- Covers the outer half of a robot's driven wheel below the floor plate, against feet, cables and spray.
- Datum: floor below the axle, in the robot's middle plane; x outward, y along the robot, z up, in mm.
- Wheel: 165 across, 46 wide, middle at x = 142, axle at z = 82.5; it moves 8 up and 15 down.
- Floor plate: underside at z = 101, edge at x = 176. Four M4 screws come up through the guard at x = 122 and 156, y = ±109, into nuts above the plate.
- Inner wheel box: ends at x = 106, with end walls at y = ±95.
- Room: inside x = 180; at least 45 of floor clearance.
- Wet floors; kicks.
- 2,000 a year, one pattern for both sides.

Nothing here bears the robot's weight, so 1.5 mm DC01 is enough, laser cut and folded. A moulded cover would need a tool and would crack sooner when kicked.

The shape is a U round the wheel, 190 mm long to line up with the inner box. Its outer wall stands at x = 176, flush with the floor plate's edge. From the wall's inner face to the tyre there are 9.5 mm, and 11 mm from the end walls to the wheel at its widest. The lower edge is 52 mm above the floor.

At each end a flange turns outward under the floor plate, 22 mm long, with two 4.8 mm holes that forgive the folds' errors. The outer wall's top touches the plate and closes the gap there. The guard starts 0.5 mm clear of the inner box. It is symmetrical, so one pattern serves left and right. It is powder coated all over.

The model, in OpenSCAD:

```openscad
// Wheel guard.

$fn = 96;

COARSE_4 = 4.8;  // ISO 273 coarse, where a screw meets a welded or folded piece
SKIN = 1.5;
FLOOR_T = 4;
BEND = 2 * SKIN;
BASE_LOW = 105;
FLOOR_LOW = BASE_LOW - FLOOR_T;
BOX_LOW = 52;
BOX_HALF_L = 95;
BOX_SPLIT = 106;
BOX_OUT = 176;
GUARD_SCREWS = [for (x = [122, 156], y = [-109, 109]) [x, y]];
GUARD_FLANGE_END = 117;

start = BOX_SPLIT + 0.5;
top = FLOOR_LOW - BEND;
eps = 0.01;

// Rectangle from x = low to x = out, with its two corners at out rounded.
module round_end(low, out, half_l, r) {
    hull() {
        translate([low, -half_l]) square([1, 2 * half_l]);
        for (side = [-1, 1])
            translate([out - r, side * (half_l - r)]) circle(r);
    }
}

// Rectangle between two opposite corners, with its upper left corner rounded.
module round_corner(low, high, r) {
    hull() {
        translate(low) square([high.x - low.x, 1]);
        translate([high.x - 1, high.y - 1]) square(1);
        translate([low.x + r, high.y - r]) circle(r);
    }
}

// Folded wall, open toward -x.
module wall() {
    translate([0, 0, BOX_LOW])
        linear_extrude(top - BOX_LOW)
            difference() {
                round_end(start, BOX_OUT, BOX_HALF_L, BEND);
                round_end(start - eps, BOX_OUT - SKIN, BOX_HALF_L - SKIN, SKIN);
            }
}

// Flange on the +y side, bent outward under the floor.
module flange() {
    translate([start, 0, 0])
        rotate([90, 0, 90])
            linear_extrude(BOX_OUT - 2 * BEND - start)
                difference() {
                    round_corner([BOX_HALF_L - SKIN, top - 5], [GUARD_FLANGE_END, FLOOR_LOW], BEND);
                    round_corner([BOX_HALF_L, top - 5 - eps], [GUARD_FLANGE_END + eps, FLOOR_LOW - SKIN], SKIN);
                }
}

module wheel_guard() {
    difference() {
        union() {
            wall();
            translate([BOX_OUT - SKIN, -BOX_HALF_L + 2 * BEND, top - BEND])
                cube([SKIN, 2 * (BOX_HALF_L - 2 * BEND), FLOOR_LOW - top + BEND]);
            flange();
            mirror([0, 1, 0]) flange();
        }
        for (spot = GUARD_SCREWS)
            translate([spot.x, spot.y, FLOOR_LOW - SKIN - eps])
                cylinder(d = COARSE_4, h = SKIN + 2 * eps);
    }
}

wheel_guard();
```
